A cylinder's rod eye drives each jaw of our grapple through a 38.1 mm cross bolt. Two 15 mm wear-steel ribs carry the bolt, but they stand 124 mm apart inside and the eye is only 36 mm wide. Your part fills the gap on one side and supports the bolt.

Datum: the middle of the eye, measured along the bolt. The eye ends at 18 mm. A 2 mm thrust washer of 58 mm diameter and 0.5 mm of play follow. The rib lies from 62 to 77 mm, and its hole can be cut to suit. A rubber ring, 64 mm outside, lies round the washer and needs a face to seal against.

The eye pushes with 114 kN, shared by both sides. Mud and shocks are normal. 600 a year, four per grapple.

The bolt should be held close to the eye. Taken to the supports' inner faces, 114 kN over a 124 mm span bends it with 114,000 × (124/4 − 36/8) = 3.0 kNm, or 556 MPa. Over 41 mm it is 121 MPa. So the boss runs from 20.5 mm right through the rib to 77, which makes it 56.5 long.

It is turned from S355 tube, which welds well to the wear steel. The body is 70 mm across, enough to back the 64 mm rubber ring. A 54 mm spigot, 15 long, fills the rib's hole, and the shoulder behind it seats on the rib's inner face and sets the position before welding.

The 38.25 bore is finished in line with its fellow after welding. Bearing pressure is 57,000 / (38.1 × 56.5) = 26 MPa.

CAD program (build123d, mm):

```python
"""Rib boss. Z = 0 is its end beside the eye, 20.5 mm from the eye's middle; Z rises along the bolt toward the rib."""

import math
from build123d import *

HEAVY = 15
PIN_HOLE = 38.25
THRUST_T = 2
END_PLAY = 0.5
FORK_X = 62
RIB_BOSS_D, RIB_SPIGOT = 70, 54
EYE_W = 36
RIB_BOSS_X = EYE_W / 2 + THRUST_T + END_PLAY


def polar(r, angle, about=(0, 0)):
    return about[0] + r * math.cos(math.radians(angle)), about[1] + r * math.sin(math.radians(angle))


def bearing(a, b):
    return math.degrees(math.atan2(b[1] - a[1], b[0] - a[0]))


def outline(*corners):
    """A plate's outline through corners (x, y), rounded where a radius follows."""
    turns = []
    for before, here, after in zip(corners[-1:] + corners, corners, corners[1:] + corners[:1]):
        r, way = here[2] if len(here) > 2 else 0, bearing(before, here)
        turn = (bearing(here, after) - way + 180) % 360 - 180
        run = r * math.tan(math.radians(abs(turn) / 2))
        turns.append((polar(-run, way, here), polar(run, way + turn, here), math.copysign(r, -turn)))
    with BuildSketch() as sketch:
        with BuildLine():
            for (start, end, r), (following, _, _) in zip(turns, turns[1:] + turns[:1]):
                if r:
                    RadiusArc(start, end, r)
                if math.dist(end, following) > 1e-6:
                    Line(end, following)
        make_face()
    return sketch.sketch


def section(outside, inside=()):
    """Half section of a turned piece about Z, from points (diameter, z) in rising z."""
    inside = inside or [(0, outside[0][1]), (0, outside[-1][1])]
    return Plane.XZ * outline(*[(d / 2, z) for d, z in (*outside, *inside[::-1])])


def barrel(d, start, end, c=1):
    """An outside diameter with a chamfer at each end."""
    return [(d - 2 * c, start), (d, start + c), (d, end - c), (d - 2 * c, end)]


def bore(d, start, end, c=0.5):
    """A bore with a lead-in at each end."""
    return [(d + 2 * c, start), (d, start + c), (d, end - c), (d + 2 * c, end)]


def spigoted(d, spigot, length, spigot_l):
    """A boss whose shoulder stops it in the plate that it is welded to."""
    return [*barrel(d, 0, length)[:2], (d, length - spigot_l), (spigot, length - spigot_l), *barrel(spigot, 0, length, 0.5)[2:]]


RIB_BOSS_L = FORK_X + HEAVY - RIB_BOSS_X
RIB_BOSS = spigoted(RIB_BOSS_D, RIB_SPIGOT, RIB_BOSS_L, HEAVY), bore(PIN_HOLE, 0, RIB_BOSS_L)
profile = RIB_BOSS

with BuildPart() as piece:
    revolve(section(*profile), Axis.Z)

result = piece.part
```
